Behind the sealing plate of a vacuum slit valve, this plate takes the closing thrust of 6.75 kN from a 21.92 mm bar, 294 mm long, and passes it on. The bar has a 33 mm hub at its middle, which runs out into the bar 23 mm to each side. With the bar's axis and middle as datum, the sealing plate, 350 × 68 mm with 10.5 mm corners, lies 22.8 mm above; two clamps, 38 mm long and 50 mm wide, hold the bar from below at 128 mm to each side, their upper faces 5.7 mm above the axis. The yoke at the middle is 68 mm long across the door, 16 mm high and 36 mm wide at its top before the corners there are rounded to 4 mm, with flanks that widen downwards at 30° from vertical, and the plate must tilt over it by 2° about the bar or about the cross axis; 400 are made a year. The sealing plate seats on a land of 338 × 56 mm with a rubber gasket round it; its eight M5 threads lie 53 and 160.5 mm to each side and 19 mm off the axis, its two 4 mm dowels over the axis at 85 mm to each side. Each clamp has four M5 screws, 10 mm to each side of its middle and 19 mm off the axis. All these screws are drilled through as vents.

A half-round trough of 22 mm runs along the plate, so the bar supports it from the notch out to 147 mm on each side, with 11.8 mm of metal above.

The notch for the yoke stands 1.4 mm off its top and flanks. Over half the yoke's 68 mm that allows 2.3° about the bar, and more about the other axis. The bar's hub keeps 0.9 mm under the notch's top. The notch leaves a web of only 5.4 mm, so at the middle the bar and the sealing plate carry the bending.

The clamp lands are cut at 6.2 mm above the axis. The 0.5 mm gap to the clamps makes their screws grip the bar before metal meets metal.

Eight counterbored M5 holes and two dowel holes join the sealing plate. The clamp threads go right through, but the sealing plate covers them and its gasket closes the joint, so their air leaves through the drilled screws; plain screws would trap it.

It is milled from 6061 plate: outline and holes from the joint face, then lands, bevels, trough, notch and counterbores from behind. Notch corners have 5 mm radii.

CAD program (build123d, mm):

```python
"""Door back."""

from math import cos, radians, sin, tan
from build123d import *

CLEAR = {3: 3.4, 4: 4.5, 5: 5.5, 6: 6.6, 8: 9}  # ISO 273, medium
DRILL_POINT = 140
DOWEL_D, DOWEL_L = 4, 10  # ISO 2338, m6
DOWEL_ROOM = 1.5
DOWEL_SLIP_D = DOWEL_D + 0.02
LEAN = 30  # of the yoke's flanks, from vertical
EAR_R = 23.6
CAP_TOP = 16
BAR_D = 22
DOOR_L, DOOR_W, DOOR_R = 350, 68, 10.5
BACK_TOP, BACK_BEVEL, BACK_STEP_X, BACK_STEP_Z, BACK_END_BEVEL = 22.8, 14.7, 108.5, 6.2, 1.5
YOKE_PLAY, YOKE_NOTCH_CORNER = 1.4, 5
DOOR_SCREW_Y = 19
DOOR_SCREW_X = (53, 160.5)
DOOR_SEAT_D = 10.5
DOOR_SEAT_Z = 13
DOOR_SCREWS = [(i * x, j * DOOR_SCREW_Y) for x in DOOR_SCREW_X for i in (-1, 1) for j in (-1, 1)]
DOWEL_X, DOWEL_DEEP = 85, DOWEL_L / 2
CLAMP_X = 128
CLAMP_SCREW_PITCH = 20
CLAMP_HOLES = [(i * CLAMP_SCREW_PITCH / 2, j * DOOR_SCREW_Y) for i in (-1, 1) for j in (-1, 1)]
CLAMP_SCREWS = [(i * CLAMP_X + x, y) for i in (-1, 1) for x, y in CLAMP_HOLES]
CUT = Mode.SUBTRACT
UP = (Align.CENTER, Align.CENTER, Align.MIN)


def half_section(outside, inside=None):
    """The (r, z) corners of a turned piece from its (diameter, z, chamfer) lists, both from bottom to top."""
    inside = inside or [(0, outside[0][1]), (0, outside[-1][1])]
    ring = [(Vector(c[0] / 2, c[1]), c[2] if len(c) > 2 else 0) for c in outside + inside[::-1]]
    corners = []
    for k, (here, size) in enumerate(ring):
        near = (ring[k - 1][0], ring[(k + 1) % len(ring)][0])
        corners += [here + (other - here).normalized() * size for other in near] if size else [here]
    return [(p.X, p.Y) for p in corners]


def section(outside, inside=None):
    with BuildSketch(Plane.XZ) as half:
        Polygon(*half_section(outside, inside), align=None)
    return half.sketch


def point(d):
    return d / 2 / tan(radians(DRILL_POINT / 2))


def drilled(d, depth):
    """A blind hole into -z, with the drill's point."""
    with BuildPart() as hole:
        revolve(section([(0, -depth - point(d)), (d, -depth), (d, 0)], [(0, 0)]), Axis.Z)
    return hole.part


def flank_x(r, z):
    """Where a flank that leans like the yoke's, r out from the bar's axis, passes the height z."""
    return (r - z * sin(radians(LEAN))) / cos(radians(LEAN))


def facing(at, way):
    return Plane(at, z_dir=way)


with BuildPart() as back:
    with BuildSketch():
        RectangleRounded(DOOR_L, DOOR_W, DOOR_R)
    extrude(amount=BACK_TOP)
    with BuildSketch(Plane.YZ):
        Polygon((DOOR_W / 2 - BACK_BEVEL, 0), (DOOR_W / 2, 0), (DOOR_W / 2, BACK_BEVEL), align=None)
        mirror(about=Plane.YZ)
        Circle(BAR_D / 2)  # the cross bar's trough
    extrude(amount=DOOR_L / 2, both=True, mode=CUT)
    with Locations(*[(i * (BACK_STEP_X + DOOR_L / 4), 0) for i in (-1, 1)]):
        Box(DOOR_L / 2, DOOR_W, BACK_STEP_Z, align=UP, mode=CUT)  # lands for the clamps
    with BuildSketch(Plane.XZ):
        Polygon((DOOR_L / 2 - BACK_END_BEVEL, BACK_STEP_Z), (DOOR_L / 2, BACK_STEP_Z), (DOOR_L / 2, BACK_STEP_Z + BACK_END_BEVEL), align=None)
        mirror(about=Plane.YZ)
    extrude(amount=DOOR_W / 2, both=True, mode=CUT)
    with BuildSketch(Plane.XZ) as notch:  # room for the yoke
        top, flank = CAP_TOP + YOKE_PLAY, EAR_R + YOKE_PLAY
        Polygon((-flank_x(flank, -1), -1), (flank_x(flank, -1), -1), (flank_x(flank, top), top), (-flank_x(flank, top), top), align=None)
        fillet(notch.vertices().group_by(Axis.Y)[-1], YOKE_NOTCH_CORNER)
    extrude(amount=DOOR_W / 2, both=True, mode=CUT)
    with Locations(*[facing((x, y, 0), (0, 0, -1)) for x, y in DOOR_SCREWS]):
        CounterBoreHole(CLEAR[5] / 2, DOOR_SEAT_D / 2, DOOR_SEAT_Z, depth=BACK_TOP)
    with Locations(*CLAMP_SCREWS):
        Cylinder(5 / 2, BACK_TOP, align=UP, mode=CUT)  # M5, through
    with Locations(*[(i * DOWEL_X, 0, BACK_TOP) for i in (-1, 1)]):
        add(drilled(DOWEL_SLIP_D, DOWEL_DEEP + DOWEL_ROOM), mode=CUT)

result = back.part
```
